Crews change an underwater vehicle's cells on the quay, with wet hands and no tools. The cells lie in tubes, two side by side, and one cap closes both. This is the plate that joins the cap's two plugs.

- Tubes: 34 outside, axes 49 apart and 22 above the ground. The plate stops against their mouths.
- Plugs: acrylic; each has a 22 mm spigot, which is cemented into the plate.
- An M3 thumb screw, midway between the tubes, runs into a post that ends level with the mouths.
- The cells' springs push each plug out with 23 N. If a cell fails, gas may add 110 N to each for a short time before it has vented.
- At 30 m the sea presses the cap inward.
- 400 a year.

One screw in the middle means that the plate is bent by both plugs. With gas and spring, each pushes 133 N at 24.5 from the screw, or 3,260 N mm. Across the screw hole 37 mm of width is left; at 5 mm thickness that gives 21 MPa, about a third of acrylic's strength, for a short event. The hole's edge sees more, so a venting test must confirm it. Sea pressure is milder, because the tube mouths then support the plate.

Acrylic is also what cements to the plugs. The plate is laser cut: a round-ended shape, 92 × 43, which overlaps the tube mouths and clears the ground by 0.5. Two holes of 22.3 take the spigots and one of 3.6 the screw.

Shallow scallops run all round the edge, 1.2 deep, so that wet fingers can grip it and pull the plugs' seals free.

CAD program (CadQuery, mm):

```python
"""Cap plate. The origin is on its outer face at the screw's axis, 22 above the ground; y is up, and +z is toward the tubes."""

import cadquery as cq

SIDES = (-1, 1)  # port, starboard
SHEET = 5
PLAY = 0.3  # spigot in hole
M3_HOLE = 3.6
TUBE_PITCH = 49
PLUG_SPIGOT_D = 22
CAP_R = 21.5
SCALLOP_R = 2.6
SCALLOP_DEPTH = 1.2

reach = CAP_R + SCALLOP_R - SCALLOP_DEPTH
plate = cq.Workplane("XY").slot2D(TUBE_PITCH + 2 * CAP_R, 2 * CAP_R).extrude(SHEET)
for s in SIDES:
    plate = plate.cut(
        cq.Workplane("XY", origin=(s * TUBE_PITCH / 2, 0, 0))
        .polarArray(reach, 9 - s * 90, 18, 10, fill=False)
        .circle(SCALLOP_R)
        .extrude(SHEET)
    )
plate = plate.cut(
    cq.Workplane("XY").rarray(7, 2 * reach, 7, 2).circle(SCALLOP_R).extrude(SHEET)
)
plate = (
    plate.faces(">Z")
    .workplane(origin=(0, 0, 0))
    .pushPoints([(s * TUBE_PITCH / 2, 0) for s in SIDES])
    .hole(PLUG_SPIGOT_D + PLAY)
    .faces(">Z")
    .workplane(origin=(0, 0, 0))
    .hole(M3_HOLE)
)

result = plate
```
